Keep the water that a swivelling castor throws up away from the electronics beside it. A pallet robot has one such wall on each side, 300 a year.

Datum: the floor plate's side edge (x, outward), its underside (z, upward) and the middle fixing hole (y).

- The floor plate has M4 threads at x −11, y 0 and ±150.
- Tips of M5 screws stick out below it at x −11, 21.5 and 141.5 from the middle. They lie toward +y on one side of the robot and toward −y on the other.
- The castor sweeps everything beyond x 8.
- Cross walls stand at y −169 and +174 on one side, reversed on the other. From 168.5 mm off the middle toward the farther one, the floor plate widens outward to x 68. The deck's underside is at z 232, and that of the steel edges along both cross walls at z 228.
- A cable loom passes through an opening of 104 x 48 mm, centred at y 0, z 183.
- No load but spray and vibration.

Only 8 mm lie between the floor's edge and the castor, so the wall must be thin and stand close. I use 1.9 mm 5052 sheet, laser cut with one bend. It needs no coat against water.

The foot turns inward under the floor and is held from below by three screws. The upright's inner face stands 2 mm off the floor's edge, because the bend has a 2 mm inside radius and would otherwise ride on that edge. The outer face is then at x 3.9, about 4 mm from the castor.

The wall is 335 mm long and ends 1.5 mm from the nearer cross wall, and at its other end 1 mm from the floor's wide part. It rises to z 221, 11 mm below the deck and 7 mm below the steel edges along the cross walls.

The foot has 6.6 mm holes for the screw tips in both directions from the middle. That makes the part symmetrical, and one shape serves both sides when turned end for end. The loom's opening has 14 mm corners, so that rubber trim can follow them.

The part in CadQuery (millimetres):

```python
"""Splash wall. y = 0 is the middle of its length; x counts from the robot's middle and z from the ground, so the brief's datum lies at x 172, z 29.08. Its foot is screwed up against the floor, and has holes for the tips of the M5 screws that stick out there."""

import cadquery as cq

THIN = 1.9
PLATE = 4.76
BEND_R = 2  # inside radius on the brake
CLEAR = {3: 3.4, 4: 4.5, 5: 5.5, 6: 6.6, 8: 9}  # ISO 273 clearance holes
CABLE_WAY = (104, 48)  # cable opening: width, height
WAY_R = 14
SKIN = 3.4
BUMPER_TOP = 92
CARRIER_Z = BUMPER_TOP - SKIN - PLATE
MOUNT_H = 50
FLOOR_TOP = CARRIER_Z - MOUNT_H
FLOOR_X = 172
FLOOR_Z, BAY_Y = FLOOR_TOP - PLATE, 408
SPLASH_YS, SPLASH_TOP, SPLASH_FOOT, SPLASH_WAY_Z, SPLASH_PITCH = (229, 564), 250, 150, 212, 150  # walls between the front castors and the controls
FLOOR_SCREW_X = 161
CONTROL_TRAY_SCREW_YS = (-130, -10)

SPLASH_X, SPLASH_Y = FLOOR_X + BEND_R, sum(SPLASH_YS) / 2
SPLASH_SCREWS = [(FLOOR_SCREW_X, k * SPLASH_PITCH) for k in (-1, 0, 1)]
TRAY_SCREWS = [(FLOOR_SCREW_X, side * (BAY_Y - y - SPLASH_Y)) for side in (-1, 1) for y in CONTROL_TRAY_SCREW_YS]

wall = (
    cq.Workplane("XZ")
    .polyline([
        (SPLASH_X, SPLASH_TOP),
        (SPLASH_X, FLOOR_Z),
        (SPLASH_FOOT, FLOOR_Z),
        (SPLASH_FOOT, FLOOR_Z - THIN),
        (SPLASH_X + THIN, FLOOR_Z - THIN),
        (SPLASH_X + THIN, SPLASH_TOP),
    ])
    .close()
    .extrude(SPLASH_YS[1] - SPLASH_Y, both=True)
    .edges(cq.selectors.NearestToPointSelector((SPLASH_X, 0, FLOOR_Z)))
    .fillet(BEND_R)
    .edges(cq.selectors.NearestToPointSelector((SPLASH_X + THIN, 0, FLOOR_Z - THIN)))
    .fillet(BEND_R + THIN)
)

cable_way = (
    cq.Workplane("YZ", origin=(SPLASH_X, 0, SPLASH_WAY_Z))
    .rect(*CABLE_WAY)
    .extrude(THIN)
    .edges("|X")
    .fillet(WAY_R)
)
wall = wall.cut(cable_way)

foot = cq.Workplane("XY", origin=(0, 0, FLOOR_Z))
for d, spots in ((CLEAR[4], SPLASH_SCREWS), (CLEAR[6], TRAY_SCREWS)):
    wall = wall.copyWorkplane(foot).pushPoints(spots).hole(d)

result = wall
```
